The drive box on our picker holds valves, terminals and a motor. Its floor, back and two end walls exist; top and front are open and need closing so that a fitter can get at everything at once.

Use the lower front corner of the end walls' front lips as zero. The box is 264 mm long. The lips' top faces are 214.5 mm up, and the back wall's inner face is 258.5 mm back. M5 nuts sit 15 mm from each end: in the front lips at 14 and 148 mm up, in the top lips at 70.5 and 238.5 mm back.

A moving carriage passes 29.5 mm in front of the lips. Release spray and flash fall on the box. Forty are needed yearly.

Top and front come off together if they are one bent sheet, and the bend leaves no seam on the edge where spray would run in. The lid carries only itself, so 1.5 mm DC01 is enough; it is laser-cut, bent once and powder coated.

It spans the full 264 mm, resting on the lips of both end walls. The front is 216 mm high over its bend. The top stops 1 mm short of the back wall, so the lid drops in without scraping the paint. Left open, this slot, 1 mm wide and 264 mm long, would let spray on the top run through to the motor and terminals. So a self-adhesive EPDM foam strip, 6 mm thick, 8 mm wide and 264 mm long, is supplied with the lid, and the fitter sticks it along the whole back wall before the lid goes on. On the wall's inner face, with its upper edge 216.5 mm up, it is pressed down 2 mm by the lid and closes the slot.

Eight holes of 6.5 mm match the M5 nuts. Their 1.5 mm of play takes up the scatter between two separately bent walls. On the front, the sheet and a 5 mm screw head together stand 6.5 mm proud, leaving 23 mm to the carriage.

Cut edges are broken by 0.3 mm, since the lid is handled at every service.

The part in OpenSCAD (millimetres):

```openscad
// Box lid. Its zero lies on the lid's outer front face, 1.5 mm in front of the
// lips' corner, so places toward the back count 1.5 mm more than in the brief.

$fn = 96;

SHEET = 1.5;
HEAVY_SHEET = 3;
EDGE_BREAK = 0.3; // on cut edges that a hand meets

BOX_L = 264;
BOX_D = 263;
BOX_H = 216;
LID_INSET = 15;
LID_TOP_YS = [72, 240];
LID_FRONT_ZS = [14, 148];
LID_XS = [LID_INSET, BOX_L - LID_INSET];
LID_D = BOX_D - HEAVY_SHEET - 1; // its back edge presses on a foam strip, which closes the gap to the back wall
HOLE_D = 6.5;
eps = 0.1;

// Extrudes a profile, drawn in y and z, along x.
module prism(start, end) {
    translate([start, 0, 0])
        rotate([90, 0, 90])
            linear_extrude(end - start)
                children();
}

// The space under and behind the lid's outer skin, from the given depth on.
// The ends at the back and the bottom move outward by grow.
module within(depth, grow = 0) {
    bend = 2 * SHEET;
    hull() {
        translate([bend, BOX_H - bend])
            circle(bend - depth);
        polygon([
            [depth, -grow],
            [LID_D + grow, -grow],
            [LID_D + grow, BOX_H - depth]
        ]);
    }
}

// Block with the lid's outer skin and its broken outer edges.
module outside() {
    hull() {
        prism(EDGE_BREAK, BOX_L - EDGE_BREAK)
            within(0, -EDGE_BREAK);
        prism(0, BOX_L)
            within(EDGE_BREAK);
    }
}

// Space inside the bent sheet; it flares at the rims to break the inner edges.
module inside() {
    e = EDGE_BREAK;
    under = BOX_H - SHEET;

    prism(-e, BOX_L + e) {
        within(SHEET, e);
        // back edge
        polygon([[LID_D - e, under], [LID_D + e, under - 1], [LID_D + e, under + 2 * e]]);
        // bottom edge
        polygon([[SHEET, e], [SHEET - 2 * e, -e], [SHEET + 1, -e]]);
    }

    // side edges
    for (side = [0, 1])
        translate([side * BOX_L, 0, 0])
            mirror([side, 0, 0])
                hull() {
                    prism(-2 * e, -e)
                        within(SHEET - 2 * e, e);
                    prism(e, 2 * e)
                        within(SHEET, e);
                }
}

difference() {
    outside();
    inside();

    for (x = LID_XS) {
        for (y = LID_TOP_YS)
            translate([x, y, BOX_H - SHEET - eps])
                cylinder(d = HOLE_D, h = SHEET + 2 * eps);
        for (z = LID_FRONT_ZS)
            translate([x, -eps, z])
                rotate([-90, 0, 0])
                    cylinder(d = HOLE_D, h = SHEET + 2 * eps);
    }
}
```
